Beside a robot's forearm, this part carries two eyes through which a 22 mm torch cable slides. Take the forearm's axis as x, from the centre of the elbow's bend, and measure out from it: three M6 bolts of a rail hold the part at x = 96, 196 and 296, all 65 mm out, and the eyes, each on one M6 bolt and a foot of about 48 × 22 mm, sit at x = 358, 233 mm out, and x = 31, 142 mm out. The elbow's body has a radius of 59 mm up to x = 75 and then narrows to the 84 mm tube at x = 86. A snagged cable pulls an eye with 100 N in any direction, up to 29 mm farther out than its bolt, among sparks and knocks; 4,000 a year.

All five bolts can lie in one plane, so a flat sheet does the job with no bends. Laser cutting needs no tool for an outline this size, and 4,000 a year wouldn't soon pay for one.

The worst pull is square to the sheet at the far eye's outer end, 262 − 65 = 197 mm from the bolt line. The sheet is about 236 mm wide there, less three holes. At 3 mm thick that gives 100 × 197 / (217 × 1.5) = 61 MPa on average, and 5052-H32 yields at about 190. The eye lies beyond the last bolt, so the stress is higher there and needs a test.

The near edge runs 49 mm from the axis, 7 mm off the tube. Toward the elbow it slopes away and stays outside the 59 mm body. The outer edge follows the slant between the two eyes.

All holes are 6.6 mm for M6. The corners have 5 mm radii, so that neither a sleeve nor the cable catches on them. Black powder coat covers it.

The part in build123d (millimetres):

```python
"""Cable fin."""

from build123d import *

CLEAR = {3: 3.4, 4: 4.5, 5: 5.5, 6: 6.6, 8: 8.5, 10: 11}
FOREARM_D = 84
FIN_THICK = 3
FIN_OUTLINE = [(0, -88), (0, -170), (400, -280), (400, -90), (310, -90), (310, -49), (86, -49), (68, -72)]
FIN_BOLTS, FIN_GUIDES = (96, 196, 296), [(358, -233, 90), (31, -142, 22)]
RAIL_BOLT = 23

with BuildPart() as part:
    with BuildSketch() as sheet:
        Polygon(*FIN_OUTLINE, align=None)
        fillet(sheet.vertices(), 5)
        with Locations(*[(x, -FOREARM_D / 2 - RAIL_BOLT) for x in FIN_BOLTS], *[g[:2] for g in FIN_GUIDES]):
            Circle(CLEAR[6] / 2, mode=Mode.SUBTRACT)
    extrude(amount=FIN_THICK, dir=(0, 0, 1))

result = part.part
```
